This cover closes the underside of a spraying drone's body, over plugs and screw heads, against spray and hosing. Heights are from the arm axes, positions from the body's centre, y to the rear.

- It meets a foam gasket at -24.9 mm, flush with the canopy. The canopy's outline there has corners at (±22, ±198), (±59.6, ±187.3), (±132.4, ±145.3) and (±192, ±42), rounded by 16 mm.
- Six M3 posts end at -52 mm, on a radius of 112 mm, at 30 degrees from the x axis and every 60 degrees.
- Four leg sockets, 27 mm across, come down at x = ±146, y = ±84 and lean outward by 18 degrees.
- Battery leads with their plug pass at (0, 62) and need 36 mm; a harness plug at (0, -135) needs 30 mm.
- A battery hoop passes below at -76 mm.
- 500 a year, without a large steel mould.

A shallow tray about 400 mm across, 500 times a year, is a job for vacuum forming: the tool is cheap and only one side needs a form. ABS sheet forms well, and paint protects it. The wall is 1.7 mm.

The floor's inside rests on the posts at -52 mm, so its outside is at -53.7 mm, 22 mm clear of the hoop. The side leans in by 3 degrees from the rim to -36 mm, which lets the part leave its mould. From there it slopes at 45 degrees to the floor, so the sheet isn't drawn into a deep, thin corner.

The leg sockets lean apart, so close-fitting round holes wouldn't pass over all four at once. Each therefore gets a notch 34 mm wide that starts 124 mm from the middle and runs out through the side, and the shell goes on from below. Notches, post holes and the two lead openings are routed in one setting with the floor taped down.

CAD program (CadQuery, mm):

```python
"""Lower shell."""

import math
import cadquery as cq

AZIMUTHS = (0, 60, 120, 180, 240, 300)
CLEAR = {3: 3.4, 4: 4.5, 5: 5.5, 6: 6.6}  # clearance holes
BODY_R, BODY_FACE = 192, 42  # the face that an arm leaves by: its distance and half width
NOSE_Y, NOSE_FACE = 198, 22
SEAM_Z, SEAM_GAP, SHELL_DRAFT, SHELL_CORNER = -24, 0.9, 3, 16
BELLY_WALL, BELLY_KNEE, BELLY_Z, BELLY_SLOPE = 1.7, -36, -53.7, 45
LEG_NOTCH = (124, 34)  # where the notch for a leg begins in x, and its width
LEG_Y = 84


def sin(a):
    return math.sin(math.radians(a))


def cos(a):
    return math.cos(math.radians(a))


def tan(a):
    return math.tan(math.radians(a))


def turned(x, y, a):
    return x * cos(a) - y * sin(a), x * sin(a) + y * cos(a)


def both_sides(half):
    """A closed outline from its right half."""
    return [*half, *((-x, y) for x, y in reversed(half) if x)]


def outline(corners, r, z):
    """A wire at height z through corners (x, y), anticlockwise, rounded by r."""
    points = [cq.Vector(*c) for c in corners]
    wire = cq.Workplane("XY", origin=(0, 0, z))
    for k, here in enumerate(points):
        back = (points[k - 1] - here).normalized()
        on = (points[(k + 1) % len(points)] - here).normalized()
        half = back.getAngle(on) / 2
        reach = r / math.tan(half)
        start, end = here + back * reach, here + on * reach
        middle = here + (back + on).normalized() * (r / math.sin(half) - r)
        wire = wire.lineTo(start.x, start.y) if k else wire.moveTo(start.x, start.y)
        wire = wire.threePointArc((middle.x, middle.y), (end.x, end.y))
    return wire.close().val()


def inset(corners, by):
    """The corners of an anticlockwise outline moved inward."""
    points = [cq.Vector(*c) for c in corners]
    out = []
    for k, here in enumerate(points):
        a = (here - points[k - 1]).normalized()
        b = (points[(k + 1) % len(points)] - here).normalized()
        moved = here + cq.Vector(-a.y - b.y, a.x + b.x) * (by / (1 + a.dot(b)))
        out.append((moved.x, moved.y))
    return out


def body_plan(by=0):
    """The body's outline at the seam, or so far inside it."""
    half = [(NOSE_FACE, -NOSE_Y), *(turned(BODY_R, side * BODY_FACE, a) for a in (-60, 0, 60) for side in (-1, 1)), (NOSE_FACE, NOSE_Y)]
    return inset(both_sides(half), by)


def belly_body(wall=0.0, high=SEAM_Z - SEAM_GAP):
    """The lower shell as a solid, or the room inside it."""
    knee = (SEAM_Z - BELLY_KNEE) * tan(SHELL_DRAFT)
    side = inset([(-90, BELLY_Z), (-knee - (BELLY_KNEE - BELLY_Z) * tan(BELLY_SLOPE), BELLY_Z), (-knee, BELLY_KNEE), (50 * tan(SHELL_DRAFT), SEAM_Z + 50), (-90, SEAM_Z + 50)], wall)
    levels = [side[1], side[2], ((high - SEAM_Z) * tan(SHELL_DRAFT) - wall, high)]
    wires = [outline(body_plan(-out), SHELL_CORNER - wall, z) for out, z in levels]
    return cq.Workplane("XY", origin=(0, 0, SEAM_Z)).newObject([cq.Solid.makeLoft(wires, True)])


POST_R = 112  # spacer posts between the arms
POSTS = [turned(POST_R, 0, a + 30) for a in AZIMUTHS]
LEAD_HOLES = [(0, 62, 36), (0, -135, 30)]  # for the battery leads with their plug, and for the plug of the tank's harness: x, y, diameter

shell = (
    belly_body()
    .cut(belly_body(BELLY_WALL, SEAM_Z + 10))
    .rarray(2 * LEG_NOTCH[0] + 100, 2 * LEG_Y, 2, 2)
    .slot2D(100, LEG_NOTCH[1])
    .cutBlind(-50)
    .pushPoints(POSTS)
    .circle(CLEAR[3] / 2)
    .cutBlind(-50)
)
for x, y, d in LEAD_HOLES:
    shell = shell.pushPoints([(x, y)]).circle(d / 2).cutBlind(-50)

result = shell
```
